Dirty water rains on the small camera that overlooks the machine, and hoses swing into it. It needs a shield.

Set zero at the camera's underside, above its mounting screws' bracket, with x forward. The body is 33 mm wide and its top is 42 mm up. The lens face is at x = 24. The top runs back to x = −13, and from there the back slopes out to x = −27 at the foot. The upper edges along the sides are square. Each side has an M5 thread, 8 mm deep, at x = −11 and 13 mm up. The lead leaves at the rear, low down. The camera is sealed to IP68, and tips nose-down by up to 60° to watch the work. The bracket lies at height zero and is wider than the camera.

The shield must not show in the picture, and should come off with the camera left in place. No load but knocks. One a machine, 40 a year.

A roof with two sides is enough. The lead needs the back open, and water falls in there, most of all when the camera tips down, but the camera's own seal bears that. I fold it from 1.5 mm 304 sheet with two bends. That is stiff against a swinging hose, needs no tool of its own and does not rust.

The sides are 33 mm apart inside and lie against the body, so the two M5 screws clamp them without spacers. Their 5.5 mm holes match the camera's threads. The roof passes 2 mm above the body, because of the bends' inside radius of 1.5 mm. With a gap of 1 mm the bends would begin 0.5 mm below the body's top and foul its square edges by 0.08 mm. With 1.5 mm they would begin just level with the edges, and the screws' play of 0.25 mm in their holes could still let them down onto these. At 2 mm they begin 0.5 mm above.

The front edge ends level with the lens face at x = 24, so it stays out of the picture. The roof runs back to x = −16, 3 mm past the body's top edge but 11 mm short of its foot. From there the sides slope down to x = −30 and shield the place where the lead comes out. They stop 1 mm above the bracket, and at the front they are cut away below 12 mm. With two screws out, it lifts straight off.

The model, in build123d:

```python
"""Camera cowl."""

from build123d import *

Y = Vector(0, 1, 0)
Z = Vector(0, 0, 1)
CUT = Mode.SUBTRACT
CLEAR = {3: 3.4, 4: 4.5, 5: 5.5, 6: 6.6, 8: 9, 10: 11}
CAMERA = (36, 33, 29)
CAMERA_Z = 13
COWL_T = 1.5


def frame(at, way=Z, across=None):
    return Plane(origin=at, z_dir=way, x_dir=across).location


def rod(d, length, spots=((0, 0, 0),), way=Z, mode=Mode.ADD):
    with Locations(*[frame(spot, way) for spot in spots]):
        Cylinder(d / 2, length, align=(Align.CENTER, Align.CENTER, Align.MIN), mode=mode)


def drill(d, depth, spots, way=-Z):
    rod(d, depth, spots, way, CUT)


def outline(corners, plane=Plane.XY):
    """A sketch through corners (u, v) or (u, v, radius)."""
    with BuildSketch(plane) as sketch:
        points = [c[:2] for c in corners]
        turning = sum(a[0] * b[1] - a[1] * b[0] for a, b in zip(points, points[1:] + points[:1]))
        Polygon(*(points if turning > 0 else points[::-1]), align=None)
        for u, v, radius in (c for c in corners if len(c) == 3 and c[2]):
            fillet(sketch.vertices().sort_by_distance((u, v, 0))[0], radius)
    return sketch.sketch


def side(y):
    """The plane of x and z at y. What is drawn on it extrudes toward -y."""
    return Plane.XZ.offset(-y)


COWL_PIVOT, COWL_TOP = (-11, 13), CAMERA_Z + CAMERA[2] + 2  # so high that the bends clear the body's square edges

w, top, big = CAMERA[1] / 2, COWL_TOP, 2 * COWL_T
section = [(w + COWL_T, 0), (w + COWL_T, top + COWL_T, big), (-w - COWL_T, top + COWL_T, big), (-w - COWL_T, 0), (-w, 0), (-w, top, COWL_T), (w, top, COWL_T), (w, 0)]
with BuildPart() as cowl:
    extrude(outline(section, Plane.YZ), 40, both=True)
    extrude(outline([(-30, 1, 2), (4, 1, 2), (10, CAMERA_Z - 1), (24, CAMERA_Z - 1, 2), (24, top + big), (-16, top + big), (-16, top - 6)], side(w + big)), 2 * (w + big), mode=Mode.INTERSECT)
    drill(CLEAR[5], 2 * (w + big), [(COWL_PIVOT[0], -w - big, COWL_PIVOT[1])], Y)

result = cowl.part
```
